Each of the two lower doors of our switchgear panel has an inspection window. Please design the part that holds its glass in from behind.

All sizes are from the window's centre. The view through the door is 200 x 90 mm with 16 mm corners. The pane, 219 x 109 x 6 mm, lies in a rubber gasket of 256 x 146 mm, and their rear faces are flush. Six M6 studs stand 12 mm out of the gasket, at x -118, 0 and 118, z ±63. Door ribs pass at least 77 mm above and below the centre.

Arc pressure pushes the pane outward, away from this part, so it has only to press the gasket and keep the glass in when the door slams. Make 4,000 a year, for an indoor room with occasional condensation.

Since the arc load goes the other way, a flat ring is enough. It is cut by laser from 2 mm galvanised DX51D and needs neither bending nor painting.

Its outline repeats the gasket's, 256 x 146 mm with 10 mm corners, so the rubber is pressed over its whole rim and the ribs stay clear by at least 4 mm. The opening repeats the view, 200 x 90 mm with 16 mm corners. It therefore hides nothing, yet laps the pane by 9.5 mm on each side.

Six holes of 6.6 mm pass the studs. They lie 18 mm from the opening and 10 mm from the outer edge. With the frame and its 1 mm rubber facing on, 9 mm of stud is left, enough for an M6 nut 6 mm high.

The pane is flush with the gasket, so the nuts clamp both, and bare steel could chip or crack the pane's edge. The frame's front face therefore carries a ring of 1 mm self-adhesive EPDM with the same outline, opening and holes. It is stuck on before the frame is fitted, so that only rubber touches the glass.

The model, in CadQuery:

```python
"""Window frame. A ring of 1 mm EPDM, cut to the same shape, is stuck on its front face, y = 0, which looks at the glass."""

import cadquery as cq

SHEET = 2
WINDOW_W = 200
WINDOW_H = 90
WINDOW_R = 16
WINDOW_RIM = (WINDOW_W + 56, WINDOW_H + 56, 10)
WINDOW_STUDS = [(x, z) for x in (-118, 0, 118) for z in (-63, 63)]
CLEARANCE = {3: 3.4, 4: 4.5, 5: 5.5, 6: 6.6, 8: 9, 10: 11, 12: 13.5, 16: 17.5}


def pad(w, h, r):
    """Plate in the XZ plane, SHEET thick towards +Y, with corners of radius r."""
    return cq.Workplane("XZ").rect(w, h).extrude(-SHEET).edges("|Y").fillet(r)


studs = cq.Workplane("XZ").pushPoints(WINDOW_STUDS).circle(CLEARANCE[6] / 2).extrude(-SHEET)

result = pad(*WINDOW_RIM).cut(pad(WINDOW_W, WINDOW_H, WINDOW_R)).cut(studs)
```
